At the top of a robot's column, a leaf chain passes from the lifting carriage over a wheel to a counterweight inside the column. Design that wheel.

- The chain's two falls hang 194 mm apart, measured at the middle of its plates. The plates are 12 mm deep; the chain is about 19.5 mm wide over its pins.
- The wheel turns on two 6205 ball bearings (25 x 52 x 15) on a fixed 25 mm axle. A 10 mm ring separates their inner rings.
- The axle sits in two cheeks whose inner faces are 62 mm apart. Loose rings fill what remains beside the bearings.
- From the axle's centre, 115 mm are free above and below.
- Load across the axle: 4.3 kN standing, up to 9 kN when the carriage runs into an end buffer.
- Chain speed 0.6 m/s, back and forth, two shifts a day; dusty air under a hood.
- 60 a year.

The falls fix the pitch radius at 97 mm. Leaf chain runs on the edges of its plates, so I take off half their depth and turn the tread to radius 91.

The groove is 22 mm wide for a 19.5 mm chain. Rims 9 mm thick rise to radius 100. They guide three quarters of the plates' depth and stay 15 mm inside the free room.

Two 15 mm bearings and the 10 mm ring between them add up to 40 mm, so that is the wheel's width and the bearings end flush with its faces. A 10 mm shoulder, bored to 46 mm, locates both outer rings. The seats are 0.025 mm under 52 for a press fit, since the load turns relative to the outer ring.

It is turned from a slug of C45, which wears better under plate edges than mild steel. I leave the web solid: at about 8 kg, lightening holes would only add work.

CAD program (CadQuery, mm):

```python
"""Sheave."""

import cadquery as cq

LEAD_IN = 0.5
TIGHT = 0.025
LEAF_D, SHEAVE_R, SHEAVE_W = 12, 97, 40
SHEAVE_RIM = 100
SHEAVE_GROOVE = 22
SHEAVE_BEARING = (25, 33.6, 52, 15)
SPACER_L = 10

SHEAVE_SEAT, SHEAVE_TREAD = (SHEAVE_BEARING[2] - TIGHT) / 2, SHEAVE_R - LEAF_D / 2
SEAT_DEPTH = (SHEAVE_W - SPACER_L) / 2

groove = (
    cq.Workplane("XY", origin=(0, 0, -SHEAVE_GROOVE / 2))
    .circle(SHEAVE_RIM + 1)
    .circle(SHEAVE_TREAD)
    .extrude(SHEAVE_GROOVE)
)

sheave = (
    cq.Workplane("XY")
    .cylinder(SHEAVE_W, SHEAVE_RIM)
    .faces("<Z or >Z").edges().chamfer(1)
    # bearing seats either side of the spacer lip
    .faces(">Z").workplane().hole(2 * (SHEAVE_SEAT - 3))
    .faces(">Z").workplane().circle(SHEAVE_SEAT).cutBlind(-SEAT_DEPTH)
    .faces("<Z").workplane().circle(SHEAVE_SEAT).cutBlind(-SEAT_DEPTH)
    .faces("<Z or >Z").edges(cq.selectors.RadiusNthSelector(0)).chamfer(LEAD_IN)
    .cut(groove)
)

result = sheave
```
